- Top cover that protects a fragile wafer fork in shipping and while the hand is bolted to its robot. It never enters the clean tool. 300 a year, no press tools.
- Datum: wrist axis, top face of two side rails that carry it; x forward, z up.
- Rails: outer faces at y ±83.5, running from x 37 to 419.5. M6 nuts at x 54 and 215.5, y ±58.5. A rail may sit a few millimetres too far out.
- An end bracket lies on top over the front, from x 350, held by M4 screws at (362, ±41.5). It covers the fork's tips at x 416.
- Keep the wrist open behind x 20 for tools. A lid, its top at z -2, must slide out rearward from below.
- A flat field for a 152 x 64 mm label.
- Load: 15 g in transit. Carton: 210 mm wide inside.

The rails already hold the sides, so what remains is a lid with stiff edges: a channel, open downward. It is laser-cut from 1.5 mm DC01, folded twice and zinc-plated yellow, which needs no special tool.

At 180 mm wide it clears the rails by 5 mm on each side, and it fits the carton with room for the bracket outside it. The skirts are 20 mm deep and stiffen the long edges.

It runs from x 35 to 400. The rear end leaves the wrist free for tools, and the front end lies 50 mm under the bracket. Its underside is 2 mm above the sliding lid.

The four M6 screws pass through slots of 7 x 15 mm that run outward from the nuts' nominal places, so a rail that sits wide still fits.

The bracket's two M4 threads are clinch nuts under the sheet; the top stays flat for bracket and label.

It weighs about 0.9 kg, and the bracket on it about 0.3 kg. At 15 g that is 177 N. The front overhangs, so a jolt upward pulls with about 220 N on the front two M6 screws, still a light load for them.

CAD program (CadQuery, mm):

```python
"""Guard.

The origin is the middle of its rear end, on its top face: x 35, z 1.5 from the brief's datum.
"""

import cadquery as cq

CLINCH = {4: (7.9, 2, 5.4), 6: (11, 4, 8.7)}  # body, height, hole


def both_sides(*spots):
    return [(x, side * y) for x, y in spots for side in (1, -1)]


SHEET = 1.5
BEND_R = 2
CORNER_R = 3  # of the flanges' free corners
GUARD_X0, GUARD_W = 35, 180
GUARD_X1 = 400
GUARD_SKIRT = 20
GUARD_SCREW_XS, GUARD_SCREW_Y = (54, 215.5), 58.5
GUARD_SLOT_W, GUARD_SLOT_TRAVEL = 7, 8
BRACKET_SCREWS = both_sides((362, 41.5))


def channel(length, width, skirt):
    """A channel along x, open downward, with its top face at z = 0."""
    base = cq.Workplane("XY", origin=(0, 0, -skirt))
    outside = (
        base.box(length, width, skirt, centered=(False, True, False))
        .edges("|X and >Z")
        .fillet(BEND_R + SHEET)
    )
    inside = (
        base.box(length, width - 2 * SHEET, skirt - SHEET, centered=(False, True, False))
        .edges("|X and >Z")
        .fillet(BEND_R)
    )
    return outside.cut(inside)


guard = (
    channel(GUARD_X1 - GUARD_X0, GUARD_W, GUARD_SKIRT)
    .edges("|Y and <Z")
    .fillet(CORNER_R)
)
guard = (
    guard.copyWorkplane(cq.Workplane("XY"))
    .pushPoints(both_sides(*[(x - GUARD_X0, GUARD_SCREW_Y + GUARD_SLOT_TRAVEL / 2) for x in GUARD_SCREW_XS]))
    .slot2D(GUARD_SLOT_TRAVEL + GUARD_SLOT_W, GUARD_SLOT_W, 90)
    .cutBlind(-SHEET)
)
guard = (
    guard.copyWorkplane(cq.Workplane("XY"))
    .pushPoints([(x - GUARD_X0, y) for x, y in BRACKET_SCREWS])  # for M4 clinch nuts
    .circle(CLINCH[4][2] / 2)
    .cutBlind(-SHEET)
)

result = guard
```
